- Outer face of the left leaf of a double door on an outdoor steel cabin; the leaf weighs about 100 kg.
- Datum: the middle of the leaf; x runs toward its free edge, z up.
- The doorway's jamb is at x = -564, its middle at x = 566, its head and sill at z = ±1175. Seals behind cover gaps of 20 to 30 mm.
- A folded tray, 1068 x 2290, is welded to the back all round.
- Three hinge arms are welded on in front at z = -950, 30 and 950, and reach in to x = -430.
- A lock guide in front is held by two M8 bolts at x = 431 and 497, z = -32, into a bar behind.
- A 6 mm rivet at x = 339, z = -71 holds the handle's catch.
- Wind: 300 Pa. Rain and dust.
- 150 a year.

The tray gives the leaf its depth and stiffness, so the skin can stay a flat sheet: 2 mm S235, laser-cut, with no folds.

It measures 1078 x 2300. That leaves 25 at jamb, head and sill and 27 to the middle of the doorway, all within the seals' reach. It also stands 5 proud of the tray on every side, a ledge for the weld. The hinge arms lap it by 109, which gives their welds length to carry the leaf.

Only three holes pierce it: two of 9 for the M8 bolts and one of 6.1 for the rivet. The corners are rounded to 15, so that a swinging leaf has no sharp point.

CAD program (CadQuery, mm):

```python
"""Wide left door skin."""

import cadquery as cq

WALL_TOP = 2650
SHEET = 2
BASE_H = 160
TOP_RAIL_H = 120
HEAD_Z = WALL_TOP - TOP_RAIL_H
POST_H = HEAD_Z - BASE_H
SILL_H = 20
WIDE_W = 2260
DOORWAY_H = POST_H - SILL_H
SKIN_GAP = 25
MEETING_GAP = 27
SKIN_CORNER = 15
SKIN_H = DOORWAY_H - 2 * SKIN_GAP
SKIN_Y = -7
WIDE_LEAF = WIDE_W / 2 - SKIN_GAP - MEETING_GAP
ROD_IN = 75
GUIDE_BOLT = 33
MID_GUIDE_Z = -32
GUIDE_HOLES = [(s * GUIDE_BOLT, MID_GUIDE_Z) for s in (-1, 1)]
HANDLE_Z = -133
CATCH_X = 125
LATCH_Z = 62

width = WIDE_LEAF

rod = width / 2 - ROD_IN
result = (
    cq.Workplane("XZ", origin=(0, SKIN_Y, 0))
    .rect(width, SKIN_H)
    .extrude(-SHEET)
    .edges("|Y")
    .fillet(SKIN_CORNER)
    .pushPoints([(rod + x, z) for x, z in GUIDE_HOLES])
    .hole(9)
    .pushPoints([(rod - CATCH_X, HANDLE_Z + LATCH_Z)])
    .hole(6.1)
)
```
